Two hollow steel rails lift a pallet, and each is held down at three places inside. This part is the hold-down.

Datum: the face of the aluminium deck on which the rail stands. The rail is an inverted box, 116.7 mm wide inside, with mild steel walls 2.66 mm thick that reach down to the deck. The deck is 2.28 mm thick with a 10 mm hole at each place. Under it lies a 12.7 mm aluminium frame with an M8 thread. The screw is an M8 x 20 cap screw, put in through a 16 mm hole in the rail's roof, 118 mm up.

The pallet's weight goes down through the rail's walls. Braking pulls each hold-down with about 140 N along the rail, cornering with 60 N across it. We build 1,200 a year.

The hold-down joins both walls of the rail, so it is a strip that fills the full 116.7 mm inside width and is welded to each. Mild steel plate, laser cut, matches the walls and needs no further work before it is painted with the rail.

It lies flat on the deck. The screw therefore clamps it against a solid face instead of bending it between the walls, and friction carries the small braking and cornering forces.

Plate of 4.76 mm suits the screw: 20 less 4.76 and 2.28 leaves 13 mm, which fills the frame's 12.7 mm thread. The strip is 36 mm long, so 13 mm of plate remains on each side of the hole. The hole is 10 mm for M8, which lets three welded feet meet three threads, and it still bears the 13 mm screw head.

The model, in OpenSCAD:

```openscad
// Rail foot.

$fn = 96;

RAIL_T = 2.66;
PLATE_T = 4.76;
CLEAR_8 = 9;  // M8 clearance hole, ISO 273 medium
RAIL_W = 122;
RAIL_FOOT_W = 36;
eps = 0.01;

difference() {
    translate([-(RAIL_W - 2 * RAIL_T) / 2, -RAIL_FOOT_W / 2, 0])
        cube([RAIL_W - 2 * RAIL_T, RAIL_FOOT_W, PLATE_T]);
    translate([0, 0, -eps])
        cylinder(d = CLEAR_8 + 1, h = PLATE_T + 2 * eps);
}
```
